The pin carries one wheel of the crane's hoist trolley. Two side plates, each 15 mm thick with inner faces 185 mm apart, have 70.6 mm holes for it. The wheel's middle lies 60 mm from the outer plate's inner face, on a roller bearing with a 70 mm bore; spacers fill the rest.

The worst wheel load is 55 kN, straight up. The inner ring doesn't turn on the pin. Fitters push the pin in from outside the trolley, through plates, spacers and bearing, and must be able to take it out again to change a wheel. Use a standard M65 × 2 self-locking bearing nut, 14 mm wide, on the inner side. It works outdoors, at 160 a year.

The wheel sits off centre, so bending peaks beneath it: 55 kN × 67.5 × 129 / 196.5 mm = 2.4 kN m. On a 70 mm pin that is 72 MPa. I turn it from quenched and tempered 42CrMo4, whose strength leaves a wide margin for shocks.

The seat is 69.98 mm, a close sliding fit in the bearing, so the pin can be pushed out again. A head of 90 × 10 mm stops it against the outer plate. A plain round head would give a fitter nothing to hold, and the loose pin could turn along with the self-locking nut, both on and off. So the head has two flats, 80 mm apart, for a spanner; they still leave it over 4 mm of land beside the 70.6 mm hole. The M65 thread is smaller than the seat and slips through the bearing unharmed.

With its chamfer, the full diameter ends 7 mm before the inner plate's outer face, so the nut draws up on the plate and not on the pin's shoulder. That leaves 8 mm of bearing length there: 19 kN / (70 × 8 mm²) = 34 MPa. The outer plate takes 36 kN over its full 15 mm, 34 MPa. Beyond the plates 20 mm of pin stands out for the nut.

CAD program (build123d, mm):

```python
"""Wheel pin."""

from build123d import *

LEAD_IN = 1  # chamfer on turned edges
KM13 = (65, 85, 14)
SIDE_T = 15
SIDE_OUT = 60
SIDE_IN = 125
SIDE_GAP = SIDE_OUT + SIDE_IN
ROLLER_BEARING = (70, 110, 54)  # NNF 5014: bore, outside, width
PIN_HEAD = 90
PIN_HEAD_T = 10
PIN_FLATS = 80  # across the head, for a spanner
PIN_THREAD_L = 20
PIN_D = ROLLER_BEARING[0] - 0.02  # g6
RUNNER_GRIP = SIDE_GAP + 2 * SIDE_T


def contour(steps, inside=False):
    """(radius, z) along a row of steps, each outer edge broken by the lead-in."""
    way, points = (-1 if inside else 1), []
    for k, (d, z0, z1) in enumerate(steps):
        r = d / 2
        proud = [not 0 <= j < len(steps) or way * (d - steps[j][0]) > 4 * LEAD_IN for j in (k - 1, k + 1)]
        points += [(r - way * LEAD_IN, z0), (r, z0 + LEAD_IN)] if proud[0] else [(r, z0)]
        points += [(r, z1 - LEAD_IN), (r - way * LEAD_IN, z1)] if proud[1] else [(r, z1)]
    return points


def half_section(steps, bores=()):
    """The sketch that a turned piece is revolved from."""
    z0, z1 = steps[0][1], steps[-1][2]
    inner = contour(bores, True) if bores else [(0, z0)]
    if bores and bores[-1][2] < z1:  # a blind bore
        inner = inner[:-2] + [(bores[-1][0] / 2, bores[-1][2]), (0, bores[-1][2])]
    if inner[-1][1] < z1:
        inner.append((0, z1))
    with BuildSketch(Plane.XZ, mode=Mode.PRIVATE) as section:
        Polygon(*contour(steps), *reversed(inner), align=None)
    return section.sketch


def pin_steps(grip):
    """Its head bears at z = 0; a thread M65 x 2 for a lock nut follows the grip."""
    return [(KM13[0], -grip - PIN_THREAD_L, -grip + 6), (PIN_D, -grip + 6, 0), (PIN_HEAD, 0, PIN_HEAD_T)]


grip = RUNNER_GRIP

with BuildPart() as pin:
    revolve(half_section(pin_steps(grip)), Axis.Z)
    with GridLocations(PIN_FLATS + PIN_HEAD, 0, 2, 1):  # the flats keep the pin from turning with its nut
        Box(PIN_HEAD, PIN_HEAD, PIN_HEAD_T, align=(Align.CENTER, Align.CENTER, Align.MIN), mode=Mode.SUBTRACT)

result = pin.part
```
